A collar has to stop a lead screw from being pulled inward through its end block. Take the thrust face as datum, with distances measured outward.

It runs on the flange of a polymer bush, 15 across with an 8 mm bore. It sits on a 7.95 mm journal, which has a 3 mm cross hole at 14. The end block's pocket, 22 across, surrounds it up to 11.45. Parts fitted later close in: a 19 mm bore from 9.45, a 16 mm bore from 15.45, and a wall at 17.45.

Worst thrust is 1.5 kN, when the operator winds the carriage against its stop. The joint must not creep. The fitter makes it with hand tools while only the end block is in place. Damp, no grease. 50 a year.

Friction from a set screw is too doubtful for 1.5 kN, so a 3 × 14 spring pin goes through collar and journal.

That sets the length. The hole at 14 has its near edge at 12.5, which is 1 mm outside the end block, so the collar can be held and the pin driven in the open. A length of 17 leaves 0.45 to the wall. Only 1.5 mm of metal stands beyond the hole, but the pin presses the other way, toward the thrust face.

The outside is 15. It covers the bush's flange and turns freely in the 16 mm bore. Without its tapered ends, the pin bears on 2.4 mm of wall at each side: 1,500 / (2 × 3 × 2.4) = 104 MPa, easy for stainless 303.

It is turned and reamed to 8, cross drilled, then passivated. The edges of both end faces are broken by 0.3, so that none scrapes the polymer.

The model, in FreeCAD:

```python
"""Drive collar. z = 0 is the face that bears on the bush."""

import FreeCAD as App
import Part
from FreeCAD import Vector

LEAD_IN = 0.3  # chamfer on the edges of both end faces, and at the mouth where the pin goes in
JOURNAL_BORE = 8
DRIVE_COLLAR_D, DRIVE_COLLAR_L, CROSS_HOLE_Z = 15, 17, 14  # stands out of the end block, so that it is held and pinned in the open
CROSS_PIN_D = 3
RIGHT = Vector(1, 0, 0)
COLLAR_CROSS_HOLE = [Vector(DRIVE_COLLAR_D / 2, 0, CROSS_HOLE_Z)]


def seat(d, depth, point, way):
    """A hole with a lead-in, in a face that looks that way."""
    r = d / 2 + LEAD_IN
    hole = Part.makeCylinder(d / 2, depth, point, -way)
    return hole.fuse(Part.makeCone(r, 0, r, point, -way))


def ring(bore, d, z0, z1):
    """A ring with all four edges broken."""
    outside = Part.makeCylinder(d / 2, z1 - z0, Vector(0, 0, z0))
    inside = Part.makeCylinder(bore / 2, z1 - z0 + 2, Vector(0, 0, z0 - 1))
    body = outside.cut(inside)
    return body.makeChamfer(LEAD_IN, [e for e in body.Edges if isinstance(e.Curve, Part.Circle)])


collar = ring(JOURNAL_BORE, DRIVE_COLLAR_D, 0, DRIVE_COLLAR_L)
for p in COLLAR_CROSS_HOLE:
    collar = collar.cut(seat(CROSS_PIN_D, DRIVE_COLLAR_D + 1, p, RIGHT))

result = collar
Part.show(result)
```
